The plunger rod of a hand pipette ends in a seat where the removable volume controller plugs in. The return spring also pushes the rod up through this part.

Heights are from the rod's upper shoulder:
- The rod has an M3 stud 5 mm long.
- The return spring, 9 mm outside and 7.6 mm inside, pushes up at 6.8 mm with 5 to 8 N.
- The controller's spindle is 6.6 mm across and must stand at exactly 7.8 mm. An O-ring of 1 mm cord, 1.55 mm from its end, stands out to 7.3 mm and should grip lightly.
- The spindle is plugged in by hand and must go fully home before the spring gives way; any gap becomes a volume error of 12.6 µL per mm.
- A tube with a 9.5 mm bore surrounds the part and narrows to 7.5 mm at a height of 12.5 mm.
- It is fitted from above; the service kit has a 3 mm hex key.
- Steam at 121 °C. 3,000 a year.

This is a small cup with a spring seat, so it is turned from 6061-T6 and hard-anodised, since the spindle and its O-ring turn in it.

Outside, a 7.2 mm spigot centres the spring, which bears under a 9 mm head at 6.8 mm. The head ends at 12 mm, 0.5 mm below the step in the tube.

The cup is 7 mm across with its floor at 7.8 mm. It squeezes the O-ring's 1 mm cord by 15%, enough to hold the controller. A lead-in to 7.7 mm lets the ring enter.

Air trapped under the ring would hold the spindle off the floor. A 1 mm cross hole at 6 mm lets it out. It lies above the end of the rod's stud and meets the hexagon socket, so it stays open.

The socket, 3 mm across flats and 1.8 mm deep in the cup's floor, tightens the part on the rod from above.

The model, in FreeCAD:

```python
"""Rod head. A cup on the return spring for the spindle and its O-ring, with a socket for the 3 mm key in its floor."""

import math

import FreeCAD as App
import Part
from FreeCAD import Vector

STUD_D = 3
HEAD_D = 9
HEAD_H = 12
SPIGOT_D = 7.2
SPIGOT_H = 6.8
CUP_FLOOR, CUP_D, SOCKET_AF, SOCKET_H = 7.8, 7, 3, 1.8
VENT_D, VENT_Z = 1, CUP_FLOOR - SOCKET_H  # lets the air out of the cup as the spindle enters


def turned(profile):
    """A solid of revolution about z from (diameter, height) corners."""
    points = [Vector(d / 2, 0, z) for d, z in profile]
    face = Part.Face(Part.makePolygon(points + points[:1]))
    return face.revolve(Vector(0, 0, 0), Vector(0, 0, 1), 360)


CUP = [(CUP_D + 0.7, HEAD_H), (CUP_D, HEAD_H - 0.8), (CUP_D, CUP_FLOOR)]

head = turned([(STUD_D, 0), (SPIGOT_D, 0), (SPIGOT_D, SPIGOT_H), (HEAD_D, SPIGOT_H), (HEAD_D, HEAD_H), *CUP, (STUD_D, CUP_FLOOR)])

socket_r = SOCKET_AF / 2 / math.cos(math.radians(30))
corners = [
    Vector(socket_r * math.cos(math.radians(a)), socket_r * math.sin(math.radians(a)), CUP_FLOOR)
    for a in range(0, 360, 60)
]
socket = Part.Face(Part.makePolygon(corners + corners[:1])).extrude(Vector(0, 0, -SOCKET_H))
head = head.cut(socket).removeSplitter()

vent = Part.makeCylinder(VENT_D / 2, HEAD_D, Vector(0, -HEAD_D / 2, VENT_Z), Vector(0, 1, 0))
head = head.cut(vent)

result = head
Part.show(result)
```
